Where a press squeezes a glued rib onto a painted sheet-steel panel, the panel's ends hang beyond the conveyor belts and need backing from below. This part covers the backing tube, which is 60 mm wide and 415 long and has its top 10 mm under the belts' surface; panels arrive from either side across the 60 mm width, and their edges may droop about 5 mm. It takes some 1 kN from a 200 mm long pad, must not scratch the paint, and should leave the belts carrying the panel until the press closes. Annual need: 24.

Paint sliding over steel would mark, so the tube gets a face of acetal, which is smooth and needs no lubricant. Pressure is no concern: 1 kN on 200 × 44 mm is 0.11 MPa.

At 8 mm thick its top lies 2 mm below the belts. A level panel therefore rides on the belts alone, and touches down when the press bends it the last 2 mm. An end that droops more than 2 mm slides on the acetal before that.

Drooping edges would catch on a square corner. Each long side has a ramp that drops 4 mm over 8, so an edge up to 6 mm below the belts still climbs on. Both sides are alike because panels come from both.

Strips are sawn from sheet and cut to this outline. Two countersunk M4 screws hold each one, with their heads 0.2 mm below the surface. They sit only 100 mm apart at the middle, so the ends are free to grow with heat.

CAD program (CadQuery, mm):

```python
"""Anvil face. y points up from the tube's top, which is y = 0 and lies 10 below the belts; z runs along the tube."""

import cadquery as cq

CLEAR = {3: 3.4, 4: 4.5, 5: 5.5, 6: 6.6, 8: 9, 10: 11, 12: 13.5, 16: 17.5, 20: 22}
SINK = {4: 8.96, 8: 17.92, 16: 33.6}  # ISO 10642: head diameter
ANVIL_L = 415
ANVIL_FACE_T = 8
ANVIL_SCREWS = 100

ANVIL_FACE = [(-30, 0), (30, 0), (30, 4), (22, ANVIL_FACE_T), (-22, ANVIL_FACE_T), (-30, 4)]  # a ramp on each side

face = (
    cq.Workplane("XY")
    .polyline(ANVIL_FACE)
    .close()
    .extrude(ANVIL_L)
    .copyWorkplane(cq.Workplane("ZX", origin=(0, ANVIL_FACE_T, ANVIL_L / 2)))
    .rarray(ANVIL_SCREWS, 1, 2, 1)
    .cskHole(CLEAR[4], SINK[4] + 0.4, 90)
)

result = face
```
